On the drive shaft of a tracked wheelchair, a sprocket hub sits in the middle with a wheel on each side. One bolt in the shaft's end clamps the whole row. Design the piece that fills the gap between hub and wheel.

Measured from the track's centre plane, the hub ends at 22.5 mm and the wheel's steel insert begins at 54.5 mm. The shaft is 22 mm in diameter, plain in this stretch. The hub's end face is flat from 23 to 36 mm diameter. The insert's end is 31 mm in diameter, with plastic outside that, which must not be pressed. A keyway 6 mm wide runs through both faces, out to 13.8 mm from the axis. The shaft ends 0.5 mm short of the row's outer face, so that the bolt clamps the row; two of these pieces stand in it. The clamping force may reach 25 kN; torque goes through keys, not through this piece. It sits in mud and water. 600 a year.

Only compression matters here, so a length of tube will do: S235, 28 outside with a 2.5 wall, sawn to 32, the exact gap.

The outside diameter stays within the insert's 31, so the plastic is never squeezed. The 23 bore slides over the shaft with 0.5 all round and still lands on the flat part of the hub's face. The section is 200 mm², so 25 kN gives 125 MPa, about half of what the steel yields at. At the ends the keyways leave 186 mm² to bear, at 135 MPa, which still holds. A thinner wall would save nothing worth having.

Turning it from bar would waste most of the metal; the saw gives both faces in one cut each. It has to cut square and hold 32 ± 0.1: two spacers then take at most 0.2 of the 0.5 by which the shaft stops short. If that were used up, the bolt would press on the shaft and leave the row loose. Tumbling takes off the burrs, which would otherwise hold the stack apart and let the bolt slacken, and zinc keeps the rust away.

The model, in CadQuery:

```python
"""Drive spacer, along z. z = 0 is its end at the hub, 22.5 from the track's centre plane."""

import cadquery as cq

TRACK_W = 165
WHEEL_W = 28
WHEEL_OFF = (TRACK_W - WHEEL_W) / 2
HUB_L = 45
DRIVE_SPACER = (28, 2.5, WHEEL_OFF - WHEEL_W / 2 - HUB_L / 2)
bore = DRIVE_SPACER[0] - 2 * DRIVE_SPACER[1]
d = DRIVE_SPACER[0]
length = DRIVE_SPACER[2]

result = cq.Workplane("XY").circle(d / 2).circle(bore / 2).extrude(length)
```
